- Piston for the second stage of a crane's lifting cylinder, fixed to the end of a solid rod.
- Bore: 160, honed. Stroke: 1,130.
- Rod: 90, its end coned by 3 on the diameter over 5, with an M24 thread in the middle. No oil may pass between rod and piston.
- Datum for the far end: the gland face on which the piston stops. An 11 mm oil port is centred 31 before it, and the piston's seal must never run over that port.
- Seals to ISO 6547 with guide rings; O-ring 90 x 3.
- Pressure: 250 bar under the piston (503 kN). When lowering, 100 bar on the rod side (137 kN).
- Mineral oil. 20 a year.

Ductile iron turns cleanly and won't score the bore if it ever touches. It shouldn't: the land is 158 across, and only the seal and its guide rings run on the 160.

The rod stands 14 deep in a recess at the top, and one M24 screw holds it from below, its head in a counterbore 17 deep. The push goes straight into the rod's end: 503 kN on 5,410 mm² is 93 MPa. Lowering pulls 137 kN, which the screw's preload has to exceed.

The O-ring groove lies 3 to 7 below the recess's mouth. The rod's cone has then passed it, and the ring seals on the full diameter.

A collar of 150 reaches 32 beyond the land. It houses the recess and meets the gland, which keeps the upper guide ring 1.7 mm short of the port. The whole piston is 86 long.

The part in build123d (millimetres):

```python
"""Lift piston. z = 0 is its lower face, where the screw goes in; the collar's end at z = 86 meets the gland face."""

import math
from build123d import *

CLEAR = {3: 3.4, 6: 6.6, 8: 9, 10: 11, 12: 13.5, 16: 17.5, 20: 22, 24: 26}
running = 0.1
jack = (140, 110, 80)
lift_2 = (200, 160, 90)
tele_2 = (105, 80, 60)
o_ring_groove = (2.4, 4)
o_ring_set = 10
piston_nose = 4
land_rim = 6
rod_recess = 14
jack_piston_long, tele_piston_long, lift_piston_long = 98, 62, 86


def piston_groove(bore):
    """For a compact seal with two guide rings, ISO 6547: depth and width of its groove, the same of each ring's recess, and the piston's clearance."""
    return (7.5, 20, 2, 5, 1.5) if bore < 125 else (10, 25, 2.5, 6.3, 2) if bore < 200 else (15, 36, 4, 12.5, 3)


def piston_land(bore):
    _, wide, _, guide, _ = piston_groove(bore)
    return math.ceil(wide + 2 * guide) + 2 * land_rim


LOW = (Align.CENTER, Align.CENTER, Align.MIN)


def outline(*corners):
    """A face through corners (x, y), or (x, y, radius) where one is rounded."""
    area = sum(a[0] * b[1] - b[0] * a[1] for a, b in zip(corners, corners[1:] + corners[:1]))
    face = Face(Wire.make_polygon([c[:2] for c in (corners if area > 0 else corners[::-1])]))
    for x, y, radius in (c for c in corners if len(c) == 3 and c[2]):
        face = face.fillet_2d(radius, [face.vertices().sort_by_distance((x, y, 0))[0]])
    return face


def turned(*corners):
    """Half the section of a round piece, from corners (diameter, z)."""
    return Plane.XZ * outline(*[(c[0] / 2, *c[1:]) for c in corners])


def rounds(diameter, z0, z1, at=Pos(), mode=Mode.ADD):
    with Locations(at * Pos(0, 0, z0)):
        Cylinder(diameter / 2, z1 - z0, align=LOW, mode=mode)


def groove_out(diameter, depth, wide, middle):
    floor, low, high = diameter - 2 * depth, middle - wide / 2, middle + wide / 2
    revolve(turned((floor, low), (diameter + 2, low), (diameter + 2, high), (floor, high)), Axis.Z, mode=Mode.SUBTRACT)


def land_outline(bore, start):
    """A piston's widest part; only its guide rings touch the bore."""
    outside, end = bore - piston_groove(bore)[4], start + piston_land(bore)
    return (outside - 3, start), (outside, start + 1.5), (outside, end - 1.5), (outside - 3, end)


def seal_grooves(bore, start):
    deep, wide, recess, guide, _ = piston_groove(bore)
    groove_out(bore, recess, wide + 2 * guide, start + piston_land(bore) / 2)
    groove_out(bore, deep, wide, start + piston_land(bore) / 2)


pistons = {"Jack": (jack, jack_piston_long, 20), "Lift": (lift_2, lift_piston_long, 24), "Telescope": (tele_2, tele_piston_long, 20)}  # length and screw
head_room = {20: (32, 21), 24: (56, 17)}


def piston(cylinder, long, screw, collar=0):
    """Bolted to the end of a solid rod, which stands in the collar at its top, in an O-ring. The collar also keeps the seal off the oil port near the gland."""
    (_, bore, rod), (deep, wide), (room, sunk_by) = cylinder, o_ring_groove, head_room[screw]
    land, collar = land_outline(bore, piston_nose)[:3 if collar else 4], collar or bore - 10  # the land's chamfer runs straight into a wide collar
    with BuildPart() as part:
        revolve(turned((room, 0), (bore - 16, 0), (bore - 16, piston_nose), *land, (collar, piston_nose + piston_land(bore)), (collar, long),
                       (rod + running, long), (rod + running, long - rod_recess), (CLEAR[screw], long - rod_recess), (CLEAR[screw], sunk_by), (room, sunk_by)), Axis.Z)
        seal_grooves(bore, piston_nose)
        rounds(rod + 2 * deep, long - (o_ring_set + wide) / 2, long - (o_ring_set - wide) / 2, mode=Mode.SUBTRACT)
    return part.part


result = piston(*pistons['Lift'])
```
